- One of two facing parts that form a coaxial drone's core. Together they carry both motors.
- Datum: spin axis; z = 0 midway between the motors; y points toward this part's side.
- Drive boards lie at z = ±16.8, with M2.5 screws at x = ±17.5, y = 17.5.
- Two carbon tubes, 5 outside and 4 inside, run along x at y = 32 and end at x = ±1.
- Three struts, 4 outside and 3 inside, run along y and end at y = 32: (x, z) = (−22, ±18), (17.5, 12). Leads run in the first two.
- A control board (z = ±0.6, edge at y = 13) rests on cushions at x = ±20, y = 9, whose undersides are at z = −2.3; M2 screws.
- Motors, 28 diameter, turn beyond z = ±5.5.
- Wall hits: 40 N along a tube, or 80 N along the struts together. Each rotor adds 5 N of lift and 0.5 N m, shared by both parts.
- 400 a year.

Screws, tubes and struts come in along three directions, which suits sintered PA12. The powder process doesn't hold the tube seats closely enough, so they are drilled in a jig.

Two 7 mm columns, 33.6 mm high, take threaded inserts at both ends and so carry both drive units. Their inner sides stay 7 mm clear of the motors.

The tubes share one sleeve, 52 mm long and 7.6 mm thick. Each seat is 25 mm deep, which holds the tube's direction well. A 2 mm step between the seats is the floor: 40 N on the tube's 7.1 mm² end is 5.7 MPa.

Webs 2.5 mm thick join sleeve and columns, and diagonal braces take the tubes' push across to the columns. The struts have 6 mm deep seats, two of them with a 3 mm way through the floor for leads. Two lugs with inserts hold the control board.

The part in build123d (millimetres):

```python
"""Tube clamp. Two columns of the stack, seats for two support tubes, three strut sockets and two lugs for the control board"""

from build123d import *

TUBE_GAP = 0.2  # on the diameter of the carbon tubes' seats, which are drilled out after sintering
LEAD_IN = 0.3
M2_INSERT = 3
M25_INSERT = 3.5
ROD_X, ROD_Y = 22, 32  # two struts lie at x = -ROD_X, the tubes at y = ROD_Y
MOUNT_Z = 12
MOUNT_BOSS = 6
TUBE_D = 5
TUBE_BORE = 4
TUBE_START = 1
STRUT_D, STRUT_BORE, STRUT_Z, STRUT_SEAT, STRUT_BOSS = 4, 3, 18, 6, 6
STRUT_START, STRUT_PAD = 32, 1.5
STACK = 17.5  # the four columns stand at +-STACK
COLUMN_D, WEB_T, SLEEVE_D, SLEEVE_L = 7, 2.5, 7.6, 52
SLEEVE_SEAT = SLEEVE_L / 2 - TUBE_START
ARM_W, ARM_D, BRACE = 5.6, 5, 3  # the upright that carries two strut sockets, and the clamp's braces
CONTROL_T = 1.2
GROMMET_X = 20
GROMMET_Y = 9
GROMMET_LIP = 1.7
LUG_H = 4
DRIVE_Z = 16.8
SIDES = (1, -1)
STRUTS = [(-ROD_X, STRUT_Z), (-ROD_X, -STRUT_Z), (STACK, MOUNT_Z)]  # x and z of each strut


def block(x, y, z, mode=Mode.ADD):
    """A box between the limits x, y and z, in the part that is being built."""
    with Locations(tuple(sum(v) / 2 for v in (x, y, z))):
        Box(*(abs(v[1] - v[0]) for v in (x, y, z)), mode=mode)


def bore(plane, d, depth, lead=LEAD_IN):
    """A flat-bottomed hole with a lead-in, as a tool body that enters against the plane's normal."""
    r = d / 2
    outline = Wire.make_polygon([(0, 0, 0), (r + lead, 0, 0), (r, 0, -lead), (r, 0, -depth), (0, 0, -depth)])
    return plane * Solid.revolve(Face(outline), 360, Axis.Z)


def sleeve_mouths():
    return [Plane((s * SLEEVE_L / 2, ROD_Y, 0), z_dir=(s, 0, 0)) for s in SIDES]


def clamp_mouths():
    return [Plane((x, STRUT_START + STRUT_SEAT, z), z_dir=(0, 1, 0)) for x, z in STRUTS]


lug_top = -CONTROL_T / 2 - GROMMET_LIP
with BuildPart() as clamp:
    with Locations(*[(s * STACK, STACK) for s in SIDES]):
        Cylinder(COLUMN_D / 2, 2 * DRIVE_Z)
    with Locations((0, ROD_Y)):
        Cylinder(SLEEVE_D / 2, SLEEVE_L, rotation=(0, 90, 0))
    for s in SIDES:
        with BuildSketch(Plane.YZ.offset(s * STACK)):
            Polygon((STACK, 1 - DRIVE_Z), (ROD_Y, -3), (ROD_Y, 3), (STACK, DRIVE_Z - 1), align=None)
        extrude(amount=WEB_T / 2, both=True)
        with BuildSketch(Plane.XY.offset(lug_top)):
            SlotArc(Edge.make_line((s * GROMMET_X, GROMMET_Y), (s * STACK, STACK)), MOUNT_BOSS)
        extrude(amount=LUG_H, dir=(0, 0, -1))
        with BuildSketch(Plane.XY.offset(-BRACE - 0.5)):  # a diagonal takes the tubes' push to the column
            SlotArc(Edge.make_line((s * STACK, STACK), (s * 5, ROD_Y - 1)), BRACE - 1)
        extrude(amount=BRACE)
    block((-ROD_X - ARM_W / 2, -STACK + WEB_T / 2), (STRUT_START - STRUT_PAD, STRUT_START - STRUT_PAD + ARM_D), (-STRUT_Z / 2, STRUT_Z / 2))
    block((-ROD_X - ARM_W / 2, -ROD_X + ARM_W / 2), (STRUT_START - STRUT_PAD, STRUT_START - STRUT_PAD + ARM_D), (1 - STRUT_Z, STRUT_Z - 1))
    block((STACK - WEB_T / 2, STACK + WEB_T / 2), (STACK, STRUT_START), (MOUNT_Z - 2, MOUNT_Z + 2))
    block((STACK - WEB_T / 2, STACK + WEB_T / 2), (STRUT_START - BRACE, STRUT_START + 1), (0, MOUNT_Z))
    for mouth, floor in zip(clamp_mouths(), (STRUT_PAD, STRUT_PAD, 2 * STRUT_PAD)):
        with BuildSketch(mouth):
            Circle(STRUT_BOSS / 2)
        extrude(amount=-STRUT_SEAT - floor)
        add([bore(mouth, STRUT_D + TUBE_GAP, STRUT_SEAT), bore(mouth, STRUT_BORE, STRUT_SEAT + STRUT_PAD)], mode=Mode.SUBTRACT)
    for s, mouth in zip(SIDES, sleeve_mouths()):
        add([bore(mouth, TUBE_D + TUBE_GAP, SLEEVE_SEAT), bore(mouth, TUBE_BORE, SLEEVE_L / 2)], mode=Mode.SUBTRACT)
        add([bore(Plane((s * STACK, STACK, up * DRIVE_Z), z_dir=(0, 0, up)), M25_INSERT, DRIVE_Z, 0.2) for up in SIDES], mode=Mode.SUBTRACT)
        add(bore(Plane((s * GROMMET_X, GROMMET_Y, lug_top)), M2_INSERT, LUG_H, 0.2), mode=Mode.SUBTRACT)

result = clamp.part
```
